- Upright member of a rowing machine's swinging lever, from its pivot to the cross member that carries both arms.
- Datum: pivot axis.
- At the pivot it is fixed to a 31.75 mm round axle. The bearing housings leave 56 mm clear on each side of the middle.
- The machine's spine passes 46 mm below the axis, and the lever swings through 45.5° above it.
- The cross member's underside is 768 mm from the axis; it is 101.6 mm wide in line with the stem and 50.8 mm deep in the swing direction.
- Full load bends the stem with about 160 Nm in the swing direction. A hard pull with one hand, 500 mm off centre, twists it with 350 Nm.
- Indoors; 100 a year.

Twisting by a one-handed pull is the larger load, and a closed tube resists it best. I use mild steel tube, 101.6 × 50.8 × 3.175 mm, with the wide face along the axle. The shear stress is 350,000 / (2 × 4,686 × 3.175) = 12 MPa, and bending adds 160,000 / 15,900 = 10 MPa. The 101.6 mm width leaves 5 mm to each bearing housing.

The tube is sawn square at both ends and is 793 mm long, 25 mm of it beyond the pivot. That leaves 9 mm of wall past the 32 mm axle hole for the weld. The tail's corners swing at a radius of 36 mm, so they clear the spine with room for a thin cap.

The hole is drilled through both side walls in a jig, so that the axle is square to the stem. The lever is powder coated after welding.

The part in CadQuery (millimetres):

```python
"""Lever stem. x runs up the tube from its tail end, so the pivot axis is at x = TAIL.

YOKE_AT is measured from the pivot axis to the middle of the cross member.
"""

import cadquery as cq

WIDE, THIN, WALL, CORNER = 101.6, 50.8, 3.175, 4.5  # frame tube
TAIL = 25
YOKE_AT = 819

length = TAIL + YOKE_AT - WIDE / 2

tube = (
    cq.Workplane("XY")
    .box(length, WIDE, THIN, centered=(False, True, True))
    .edges("|X")
    .fillet(CORNER)
)
inside = (
    cq.Workplane("XY")
    .box(length, WIDE - 2 * WALL, THIN - 2 * WALL, centered=(False, True, True))
    .edges("|X")
    .fillet(CORNER - WALL)
)
bore = cq.Workplane("XZ").center(TAIL, 0).circle(32 / 2).extrude(WIDE, both=True)

result = tube.cut(inside).cut(bore)
```
